A trolling reel's spool shaft ends in a 4 mm tip, which turns in a 4 × 11 × 4 ball bearing; a hand-turned cap presses on the tip to set how freely the spool runs. Design the piece that carries bearing and cap in the glass-filled nylon side cover. Measured outward from the outer end face of the cover's boss, the boss has a 13 mm through hole 3.7 mm long, the bearing lies from −4.7 to −0.7 mm, and the shaft ends at +5.7 mm. Screwed home, the cap has an M12 × 0.5 internal thread from +2.4 to +6.1 mm, and below it a plain 12.2 mm mouth that must grip a 10.5 × 1 mm O-ring, so that the setting stays. The bearing's inner ring is 6.2 mm across. Expect 300 N sideways at the bearing, and salt spray. We build 30,000 reels a year, one piece in each.

A 0.5 mm pitch thread is too fine to last in filled nylon, so this is a turned part in C360 brass, which cuts cleanly at this size.

It goes into the cover from inside. The cap pushes the shaft inward and so pulls this piece outward; a 14.4 × 1 mm flange behind the boss takes that pull, and the knurl, 13.06 mm in a 13 mm hole, only has to stop it turning. Over 3.2 mm of knurl, 300 N presses on the nylon with 300 / (13 × 3.2) = 7 MPa.

The bearing sits in a 10.99 mm counterbore 4 mm deep. Behind it the bore shrinks to 8.5 mm, which stops the outer ring and clears the inner one. The O-ring's groove is 10.6 mm across, leaving 0.8 mm for the 1 mm cord, a 20% squeeze. About 1 mm of wall remains under the groove and around the bearing.

The model, in CadQuery:

```python
"""Bearing barrel. Knurled, and pressed into the cover from inside up to its flange. It holds the tip's ball bearing, and takes the tension cap and its O-ring.

z runs outward, and the outer end face of the cover's boss lies at z = 63 (TURRET_Z).
"""

import cadquery as cq

TURRET_Z = 63
B694 = (4, 11, 4, 6.2)
BARREL_D, BARREL_FLANGE, BARREL_BORE, BARREL_Z = 13, (14.4, 1), 8.5, (58.3, 68.4)
GLAND_D = (10.6, 12.2)
GLAND_Z = (63.9, 65.4)
CAP_D = 16
CAP_THREAD = 12


def turned(profile):
    """Revolves (diameter, z) points about z."""
    return (
        cq.Workplane("XZ")
        .polyline([(d / 2, z) for d, z in profile])
        .close()
        .revolve(360, (0, 0), (0, 1))
    )


def barrel_profile():
    """The outside, from the cap's end."""
    (inner, outer), (flange, thickness) = BARREL_Z, BARREL_FLANGE
    return [(CAP_THREAD - 0.8, outer), (CAP_THREAD, outer - 0.4), (CAP_THREAD, TURRET_Z), (BARREL_D - 0.3, TURRET_Z), (BARREL_D + 0.06, TURRET_Z - 0.5),
            (BARREL_D + 0.06, inner + thickness), (flange, inner + thickness), (flange, inner)]


barrel = turned([*barrel_profile(), *[(BARREL_BORE, z) for z in BARREL_Z]])

bearing_seat = (
    cq.Workplane("XY", origin=(0, 0, BARREL_Z[0]))
    .circle((B694[1] - 0.01) / 2)
    .extrude(B694[2])
)
gland = (
    cq.Workplane("XY", origin=(0, 0, GLAND_Z[0]))
    .circle(CAP_D / 2)
    .circle(GLAND_D[0] / 2)
    .extrude(GLAND_Z[1] - GLAND_Z[0])
)

result = barrel.cut(bearing_seat).cut(gland)
```
